A plug-in battery pack for a walking aid has two half shells; this is the half toward the wearer. x runs outward from the mouth of the pack's bay, y up, z away from the wearer, with the seam on z 0.

- Bay: 27.2 × 10.2 mm at the mouth, narrowing 0.5° a side, 25.8 mm deep. A lead-in widens its first 0.8 mm, by 0.4 mm a side at the very edge. Its corners are cut 3 mm on the wearer's side and 0.5 mm on the other, so the pack enters one way only.
- The bay's floor has windows 4.3 mm high and 5 mm wide at y ±11, z 0.6. A sprung tooth waits behind one of them, at x −30.7, to hold the pack. Left and right packs are interchangeable.
- Two cells, 18.4 mm across and 67.5 mm long, lie side by side from x 28, axes at z 1.8.
- A circuit board 20 mm wide has its underside at z −1.8. A charging plug pushes on it at (−17, 8.1). A 12 × 4 mm contact block ends the board in the bay.
- The other half's rim runs from x 2.2 to 109, about 44 mm high near the bay and 50 mm at the far end, and on round its share of the tongue that enters the bay, 27 mm high, to x −25. It has an outer land 0.8 mm wide, with a step 0.9 mm deep inside it.
- Load: 100 N away from the wearer, along z, at x 109. The pack stays shut for good, in rain.
- 4,000 a year.

The pack is never opened, so the halves are welded ultrasonically, and the other half must be of the same plastic. I choose flame-rated PC-ABS, moulded and parted at the seam.

A lip 0.8 mm high enters the other half's step. On it stands a ridge 0.6 mm wide and 0.5 mm high, of which 0.4 mm melts. The shell is 9.3 mm deep with a 1.7 mm wall, which just clears the cells at z −7.4.

The 100 N pull bends the tongue with about 10.7 N·m at its root. Closed, its 27 × 10 mm section with 2.2 mm walls, less the 3 mm corners, sees about 31 MPa. An R3 fillet and seven ribs lead that load into the shell.

The tongue is 25 mm long, with 3 mm corners to match the bay. Half of a barbed prong stands above and below, so the pack latches in either arm. A small rib under the board takes the push of the charging plug.

CAD program (CadQuery, mm):

```python
"""Wing back. As moulded, with its energy director."""

import math
import cadquery as cq

SIDES = (-1, 1)
RIB = 1.2
DRAFT = 1
WING_GAP = 2.2
WING_L = 109
WING_WALL = 1.7
WING_BEVEL = 20
WING_ROWS = [(-20, 22, 16), (20, 22, 17), (50, 24, 18), (85, 25, 17), (125, 25, 14)]  # x, half height, depth of the other half
WING_BACK_DEPTH = 9.3
WING_FULL, WING_BACK_FULL = (2.6, 2.6), (4.5, 4.5)
TONGUE_L = 25
TONGUE_H = 27
TONGUE_W = 10
TONGUE_LEAD = 1
TONGUE_WALL, ROOT_FILLET = 2.2, 3
ROOT_RIB, ROOT_RIB_Y, ROOT_RIB_X = 1, (0, 4, 8), (-10, 26.5)  # ribs carry the tongue's walls on into the shells
TONGUE_CORNERS = {1: 0.5, -1: 3}  # chamfers, outward and toward the wearer: a wing that is turned over does not go in
PRONG_L, PRONG_Y, PRONG_T, PRONG_W, PRONG_OFF, BARB_L, BARB_H = 8.5, 13, 2.5, 4.6, 0.6, 2.8, 1.5
WELD_LAND, WELD_STEP, WELD_PLAY = 0.8, 0.9, 0.1  # an ultrasonic step joint: the melt fills the play, and the outer lands stop the horn
DIRECTOR_W, DIRECTOR_H, DIRECTOR_TIP = 0.6, 0.5, 0.06  # the energy director on the back's lip
CONTACT_BLOCK = (9, 12, 4)
PACK_BOARD_Z = (-1.8, -0.8)
USB_SHELL = (8.94, 3.26, 1.6)
USB_AT = (-17, 8.1)  # in the tongue, where the bay covers it: a wing is either docked or on charge


def sin(degrees):
    return math.sin(math.radians(degrees))


def cos(degrees):
    return math.cos(math.radians(degrees))


def tan(degrees):
    return math.tan(math.radians(degrees))


def blend(rows, s):
    """The row at s on a smooth curve that the given rows steer."""
    rows = [[2 * a - b for a, b in zip(rows[0], rows[1])], *rows, [2 * a - b for a, b in zip(rows[-1], rows[-2])]]
    k = min(max(math.floor(s), 0), len(rows) - 4)
    t = s - k
    weights = ((1 - t) ** 3, 3 * t**3 - 6 * t * t + 4, -3 * t**3 + 3 * t * t + 3 * t + 1, t**3)
    return [sum(w * v for w, v in zip(weights, column)) / 6 for column in zip(*rows[k:k + 4])]


def skin_point(rows, full, s, turn):
    """A point of a half body on z = 0. A row is (ax, ay, bx, by, height): an arch from a (turn 0) to b (turn 180)."""
    ax, ay, bx, by, high = blend(rows, s)
    a, b, n = cq.Vector(ax, ay, 0), cq.Vector(bx, by, 0), full[turn > 90]
    r = (abs(cos(turn)) ** n + abs(sin(turn)) ** n) ** (-1 / n)
    half = (a - b).Length / 2 - tan(1.5 * DRAFT) * abs(high) * r * sin(turn)
    return (a + b) * 0.5 + (a - b).normalized() * (half * r * cos(turn)) + cq.Vector(0, 0, high * r * sin(turn))


def wall_point(rows, full, s, turn, wall):
    """The point that lies one wall under the skin, in the plane of its arch."""
    def at(s, turn):
        return skin_point(rows, full, s, turn)

    along, around = at(s + 0.01, turn) - at(s - 0.01, turn), at(s, turn + 0.1) - at(s, turn - 0.1)
    inward = around.cross((at(s, 0) - at(s, 180)).cross(cq.Vector(0, 0, 1))).normalized() * math.copysign(1, rows[0][4])
    return at(s, turn) - inward * (wall / abs(inward.dot(along.cross(around).normalized())))


def stations(rows):
    return [k / 2 for k in range(2 * len(rows) - 1)]


def half_body(rows, full, wall=0):
    """A smooth half body that stands or hangs on z = 0; with a wall, the room inside it, which reaches 0.3 past that level."""
    side, sections = math.copysign(1, rows[0][4]), []
    for s in stations(rows):
        points = [wall_point(rows, full, s, turn, wall) for turn in range(0, 181, 10)]
        for k, near in ((0, 1), (-1, -2)):
            step = points[k] - points[near]
            points[k] = points[k] + step * ((-side * bool(wall) * 0.3 - points[k].z) / step.z)
        ends = [points[1] - points[0], points[-1] - points[-2]]
        arch = cq.Edge.makeSpline(points, tangents=ends, parameters=[float(k) for k in range(len(points))], scale=False)
        sections.append(cq.Wire.assembleEdges([arch, cq.Edge.makeLine(points[-1], points[0])]))
    return cq.Solid.makeLoft(sections)


def pad(size, z0, z1, at=(0, 0)):
    """A rib, pad or window of a moulding: size (width, depth) at z1, wider toward z0 by the draft."""
    width, depth = size
    more = 2 * abs(z1 - z0) * tan(DRAFT / 2)
    return (
        cq.Workplane("XY", origin=(*at, z0))
        .rect(width + more, depth + more)
        .workplane(offset=z1 - z0)
        .rect(width, depth)
        .loft(ruled=True)
    )


def tongue_corners(half, x, more=0, draft=0):
    """(y, z) round one half of a wing's tongue, which tapers toward its end."""
    more += x * tan(DRAFT / 2)
    high, deep, corner = TONGUE_H / 2 + more, TONGUE_W / 2 + more, max(TONGUE_CORNERS[half] + 0.6 * more, 0.3)
    lean = (deep - corner) * tan(draft)
    side = [(high, 0), (high - lean, deep - corner), (high - lean - corner, deep)]
    return [(half * y, half * z) for y, z in side + [(-y, z) for y, z in side[::-1]]]


def wing_rows(half):
    return [(x, -high, x, high, depth if half > 0 else -WING_BACK_DEPTH) for x, high, depth in WING_ROWS]


def wing_skin(half, wall=0):
    return half_body(wing_rows(half), WING_FULL if half > 0 else WING_BACK_FULL, wall)


def tongue(half, wall):
    """Half a tongue with its lead-in, or the room in it."""
    end = wall - TONGUE_L
    rows = [(end, -wall)] if wall else [(end, -TONGUE_LEAD), (end + TONGUE_LEAD, 0)]
    sections = [
        cq.Wire.makePolygon([(x, y, z) for y, z in tongue_corners(half, x, more, DRAFT)], close=True)
        for x, more in rows + [(WING_GAP + 2 * WING_WALL, -wall)]
    ]
    end_plane = cq.Plane(origin=(end + 0.02, 0, 0), xDir=(0, 1, 0), normal=(cos(DRAFT), 0, -half * sin(DRAFT)))
    return cq.Workplane(end_plane).rect(100, 100).extrude(100).intersect(cq.Solid.makeLoft(sections, ruled=True))


def wing_body(half, wall=0):
    """The outer (half 1) or the inner half (-1) of a wing with its tongue, or the room in it."""
    corners = ((WING_GAP + wall, DRAFT, -1), (WING_L - wall, -WING_BEVEL, -1), (WING_L - wall, -WING_BEVEL, 30), (WING_GAP + wall, DRAFT, 30))
    body = (
        cq.Workplane("XZ")  # seen from above: the rear end is bevelled
        .polyline([(x + z * tan(lean), half * z) for x, lean, z in corners])
        .close()
        .extrude(40, both=True)
        .intersect(wing_skin(half, wall))
        .union(tongue(half, wall and TONGUE_WALL))
    )
    if not wall:
        def at_root(p):
            return abs(p.x - WING_GAP) < 0.2 and abs(p.y) < TONGUE_H / 2 + 0.1

        body = body.edges().filter(lambda edge: at_root(edge.startPoint()) and at_root(edge.endPoint())).fillet(ROOT_FILLET)
    return body


def contact_window(half):
    return pad((TONGUE_WALL + 1, CONTACT_BLOCK[1] + 0.2), -half * 2 * WELD_STEP, half * (CONTACT_BLOCK[2] / 2 + 0.1), (TONGUE_WALL / 2 - TONGUE_L, 0))


def root_ribs(half):
    """Five ribs on the tongue's wide wall, which leave room for the board, and its two side walls carried on to the cells."""
    (start, end), skin = ROOT_RIB_X, half * 20
    wide = [pad((end - start, ROOT_RIB), skin, half * (0.03 - PACK_BOARD_Z[0]), ((start + end) / 2, y)) for y in sorted({side * y for y in ROOT_RIB_Y for side in SIDES})]
    return wide + [pad((end - WING_GAP, RIB), skin, -half, ((WING_GAP + end) / 2, side * (TONGUE_H - TONGUE_WALL) / 2)) for side in SIDES]


def rim_y(rim, x):
    """The y at which a rim that runs along x passes the given x."""
    low, high = 0.0, 1.0
    while high - low > 1e-9:
        middle = (low + high) / 2
        if rim.positionAt(middle).x < x:
            low = middle
        else:
            high = middle
    return rim.positionAt(low).y


def weld_line(inset, z):
    """A wing's outline at its seam, so far inside the skin."""
    rows, near, far = wing_rows(1), WING_GAP + inset, WING_L - inset
    rim = cq.Edge.makeSpline([wall_point(rows, WING_FULL, s, 180, inset) for s in stations(rows)])
    half = [(x, TONGUE_H / 2 + x * tan(DRAFT / 2) - inset) for x in (inset - TONGUE_L, near)]
    half += [(x, rim_y(rim, x)) for x in (near + (far - near) * k / 8 for k in range(9))]
    upper, lower = ([cq.Vector(x, way * y, z) for x, y in half] for way in (1, -1))
    front = cq.Wire.makePolygon(lower[2::-1] + upper[:3])
    return cq.Wire.assembleEdges([
        *front.Edges(),
        cq.Edge.makeSpline(upper[2:]),
        cq.Edge.makeLine(upper[-1], lower[-1]),
        cq.Edge.makeSpline(lower[:1:-1]),
    ])


def energy_director():
    """A ridge of 57 degrees round the lip, open at the contact block's window; 0.4 of it melts away."""
    middle, foot = (WELD_LAND + WELD_PLAY + WING_WALL) / 2, WELD_STEP - WELD_PLAY
    outer, inner = (
        cq.Solid.makeLoft([weld_line(middle + way * DIRECTOR_W / 2, foot), weld_line(middle + way * DIRECTOR_TIP / 2, foot + DIRECTOR_H)], ruled=True)
        for way in (-1, 1)
    )
    return cq.Workplane(obj=outer).cut(inner).cut(contact_window(-1))


def wing_half(half):
    """Either wing fits either arm, so it has a prong above and below."""
    tip, edge = -TONGUE_L - PRONG_L, PRONG_Y
    room = wing_body(half, WING_WALL)
    for rib in root_ribs(half):
        room = room.cut(rib)
    prongs = (
        cq.Workplane("XY")
        .polyline([
            (1.3 - TONGUE_L, edge), (tip + 0.6, edge), (tip, edge - 0.6), (tip, edge - PRONG_T + 0.3), (tip + 1.8, edge - PRONG_T - BARB_H + 0.1),
            (tip + BARB_L, edge - PRONG_T - BARB_H + 0.1), (tip + BARB_L, edge - PRONG_T + 0.1), (1.3 - TONGUE_L, edge - PRONG_T + 0.1),
        ])
        .close()
        .extrude(half * (PRONG_W / 2 + half * PRONG_OFF))
        .mirror("XZ", union=True)
    )
    return wing_body(half).cut(room).cut(contact_window(half)).union(prongs)


back = wing_half(-1)
rim = back.faces(">Z").val()
inside = cq.Face.makeFromWires(weld_line(WELD_LAND + WELD_PLAY, 0))
lip = (
    cq.Workplane(obj=rim)
    .extrude(WELD_STEP - WELD_PLAY)
    .intersect(cq.Workplane(obj=inside).extrude(WELD_STEP - WELD_PLAY))
)
back = (
    back.union(lip)
    .union(energy_director())
    .union(pad((USB_SHELL[0], RIB), 1 - TONGUE_W / 2, PACK_BOARD_Z[0] - 0.03, USB_AT))  # takes the push of the plug
)

result = back
```
